- Turns a small ball valve by hand and shows its setting: along the pipe is open, across it is shut, to either side.
- Datum: stem axis, and the shoulder on which the lever sits, 16 mm above the pipe axis.
- Stem: 6 mm with two flats 4 mm apart, facing along the pipe when open. An M6 lock nut holds the lever down.
- Stop lug on the body: opposite the open handle, 7.5 to 10.3 mm from the stem axis, 5 mm wide, rising 2.5 mm above the shoulder.
- A hose up to 18 mm across runs along the pipe axis under the open handle; fingers must fit between.
- A PVC grip, 1.1 mm thick, is moulded over the handle and its end.
- Turning takes about 0.7 N m; the hand force should stay under 20 N.
- Against the stop it must bear 100 N sideways at its end.
- Indoor workshop; 20,000 a year.

At 20 N, 0.7 N m needs at least 35 mm of reach. The lever reaches 54.7 mm, which brings the force down to 13 N at the tip.

One 2.5 mm S355 blank, bent twice and zinc-plated, does the job. The hole is 4.1 mm across its flats and 6.1 mm the other way, so it drives the stem directly. The round 5.5 mm radius eye clears the lug by 2 mm, and a shoulder on each side meets the lug after 90°.

The strap is 9 mm wide. Where it leaves the shoulders, 100 N at the end gives 100 × 44.7 ÷ 33.75 mm³ = 132 MPa, against a yield of 355 MPa.

A 36° rise lifts the handle, which then droops 4°. Its underside at the tip is 23.5 mm above the pipe axis; the grip brings that down to 22.4 mm, leaving 13.4 mm over the hose. A man's finger is 16 to 20 mm thick, so the handle is too low and this need is missed. The rise must go from 36° to 45° and from 12.5 to 20 mm long, and the straight of the handle from 22.5 down to 17 mm: that leaves 21.6 mm over the hose and keeps the reach within 0.3 mm. The end is a full half round, with no corners to catch a hand.

The part in OpenSCAD (millimetres):

```openscad
// Pump lever. Origin on the stem axis at the shoulder; y points up, x along the handle.

$fn = 96;

NECK_D = 11;
LUG_T = 5;
STEM_D = 6;
STEM_AF = 4;
LEVER_W = 9;
LEVER_DROOP = 4;
LEVER_RADII = [3, 5];
STOP_R = 10;
LEVER_T = 2.5;
PUMP_LEVER = [11, 36, 12.5, 22.5];  // flat, angle, rise, handle
PUMP_EYE = 5.5;
eps = 0.01;

// Radii of the middle line's two bends
R1 = LEVER_RADII[0] + LEVER_T / 2;
R2 = LEVER_RADII[1] + LEVER_T / 2;

// Centres of the two bends
function first_centre(flat) = [flat, LEVER_T / 2 + R1];
function second_centre(flat, angle, rise) =
    first_centre(flat)
    + (R1 + R2) * [sin(angle), -cos(angle)]
    + rise * [cos(angle), sin(angle)];

// A point on the handle, a distance along it and a height above the middle line
function on_handle(flat, angle, rise, along, height = 0) =
    second_centre(flat, angle, rise)
    + (R2 + height) * [sin(LEVER_DROOP), cos(LEVER_DROOP)]
    + along * [cos(LEVER_DROOP), -sin(LEVER_DROOP)];

// Line of a lever at a height above its middle line: flat, bend, rise, bend, handle.
// It starts inside the flat and runs on past the handle's end.
function lever_path(flat, angle, rise, handle, height) = [
    [flat - 1, LEVER_T / 2 + height],
    for (a = [0 : 1 : angle])
        first_centre(flat) + (R1 - height) * [sin(a), -cos(a)],
    for (a = [angle : -1 : -LEVER_DROOP])
        second_centre(flat, angle, rise) + (R2 + height) * [-sin(a), cos(a)],
    on_handle(flat, angle, rise, handle + LEVER_W, height)
];

// The bent strap of a lever, ended in a half round.
module strap(flat, angle, rise, handle) {
    reach = flat + rise + handle + LEVER_W;
    lower = lever_path(flat, angle, rise, handle, -LEVER_T / 2);
    upper = lever_path(flat, angle, rise, handle, LEVER_T / 2);

    intersection() {
        linear_extrude(LEVER_W + 2, center = true)
            polygon(concat(lower, [for (i = [len(upper) - 1 : -1 : 0]) upper[i]]));

        // Outline seen square to the handle
        translate(on_handle(flat, angle, rise, handle))
            rotate([0, 0, -LEVER_DROOP])
                rotate([90, 0, 0])
                    linear_extrude(2 * reach, center = true) {
                        circle(d = LEVER_W);
                        translate([-reach, -LEVER_W / 2])
                            square([reach, LEVER_W]);
                    }
    }
}

// The flat of a lever. Its shoulders meet the lug when shut.
module lever_eye(flat, radius) {
    stop = LUG_T / 2;
    half = LEVER_W / 2;
    shoulder = [[flat, half], [flat - 1, half], [stop + 2, STOP_R], [stop, STOP_R]];

    circle(radius);
    offset(r = 0.5) offset(delta = -0.5)
        polygon(concat(shoulder, [for (i = [3 : -1 : 0]) [shoulder[i].x, -shoulder[i].y]]));
    // The end that joins the strap stays square
    translate([stop, -half])
        square([flat - stop, LEVER_W]);
}

module lever_hole() {
    intersection() {
        circle(STEM_D / 2 + 0.05);
        square([STEM_AF + 0.1, NECK_D], center = true);
    }
}

difference() {
    union() {
        rotate([90, 0, 0])
            translate([0, 0, -LEVER_T])
                linear_extrude(LEVER_T)
                    lever_eye(PUMP_LEVER[0], PUMP_EYE);
        strap(PUMP_LEVER[0], PUMP_LEVER[1], PUMP_LEVER[2], PUMP_LEVER[3]);
    }
    rotate([90, 0, 0])
        translate([0, 0, -LEVER_T - eps])
            linear_extrude(LEVER_T + 2 * eps)
                lever_hole();
}
```
